Choose the tooth count and design the motor pinion for a robot's shoulder.

The motor gives 0.318 N m rated, 0.80 N m peak, and runs to 7000 rpm. An HTD 3M belt, 6 mm wide, drives a 52-tooth pulley, and the reducer behind it turns 121 times for one turn of the arm. The arm must reach 150°/s and hold 64 N m at the motor's rated torque; count on 75% efficiency.

From the motor's face: a 4 mm mounting plate, then the shaft, 8 mm across with a 0.5 mm deep flat, ending at 19 mm. The middle of the belt is at 10 mm. The driven pulley has a rim on the side away from the motor only.

The drive reverses all day and can't be reached without lifting the turret. 400 a year.

Speed and torque leave just one tooth count. At 150°/s the arm turns at 25 rpm. With 22 teeth the motor would need 25 × 121 × 52/22 = 7150 rpm, too fast. With 24 it would hold 0.318 × 121 × 52/24 × 0.75 = 62.6 N m, too little. With 23 it runs at 6840 rpm and holds 65.3 N m.

The pinion starts 1 mm off the plate with a 1 mm rim, which guards the belt edge that the driven pulley leaves open. Then come 8 mm of teeth, centred on the belt, and a 5 mm hub that ends with the shaft.

The hub is 15 mm across, smaller than the tooth roots, so the cutter runs out freely. Its 3.5 mm wall holds an M3 set screw on the shaft's flat. At peak that takes 0.80 / 0.0035 = 229 N, as the flat lies 3.5 mm from the shaft's axis. The screw needs thread locker, as it can't be retightened in place.

It is turned and reamed from 6061 aluminium, then toothed on the mill.

CAD program (CadQuery, mm):

```python
"""Shoulder pinion. Its rim's outer face lies on z = 0, 5 mm from the motor's face, and Z points away from the motor."""

import math
import cadquery as cq

SLIP = 0.03  # the bore's radius is a third of this over the shaft's


def polar(radius, angle):
    t = math.radians(angle)
    return radius * math.cos(t), radius * math.sin(t)


BELT_PITCH = 3
PITCH_LINE = 0.38
GROOVE_W, GROOVE_DEPTH, GROOVE_FLANK = 2, 1.25, 18
RIM_T, RIM_H, TEETH_W, HUB_L = 1, 1.8, 8, 5
WHEEL_L = RIM_T + TEETH_W
PINION_L = WHEEL_L + HUB_L


def tip_radius(teeth):
    return teeth * BELT_PITCH / (2 * math.pi) - PITCH_LINE


def cut_teeth(pulley, teeth):
    """Round-bottomed grooves with flared flanks."""
    r = GROOVE_W / 2
    x, y = polar(r, 90 + GROOVE_FLANK)
    dx, dy = polar(0.9, GROOVE_FLANK)
    mouth = (x + dx, y + dy)
    groove = (
        cq.Workplane("XY")
        .moveTo(x, y)
        .threePointArc((-r, 0), (x, -y))
        .lineTo(mouth[0], -mouth[1])
        .lineTo(*mouth)
        .close()
        .extrude(TEETH_W)
        .val()
    )
    grooves = (
        cq.Workplane("XY", origin=(0, 0, RIM_T))
        .polarArray(tip_radius(teeth) - GROOVE_DEPTH + r, 0, 360, teeth)
        .eachpoint(lambda loc: groove.moved(loc), True)
    )
    return pulley.cut(grooves)


def pinion_outline(teeth, shaft_d, hub_d):
    r, bore, hub = tip_radius(teeth), shaft_d / 2 + SLIP / 3, hub_d / 2
    return [(bore, 0), (r + RIM_H, 0), (r + RIM_H, RIM_T), (r, RIM_T), (r, WHEEL_L), (hub, WHEEL_L), (hub, PINION_L - 0.3), (hub - 0.3, PINION_L), (bore, PINION_L)]


def set_screw_hole(shaft_d, hub_d):
    depth = (hub_d - shaft_d) / 2 + 1.5
    return cq.Workplane("YZ", origin=(hub_d / 2, 0, WHEEL_L + HUB_L / 2)).circle(3 / 2).extrude(-depth)


teeth = 23
shaft_d = 8
hub_d = 15

pulley = (
    cq.Workplane("XZ")
    .polyline(pinion_outline(teeth, shaft_d, hub_d))
    .close()
    .revolve(360, (0, 0, 0), (0, 1, 0))
)
pulley = cut_teeth(pulley, teeth)
pulley = pulley.cut(set_screw_hole(shaft_d, hub_d))

result = pulley
```
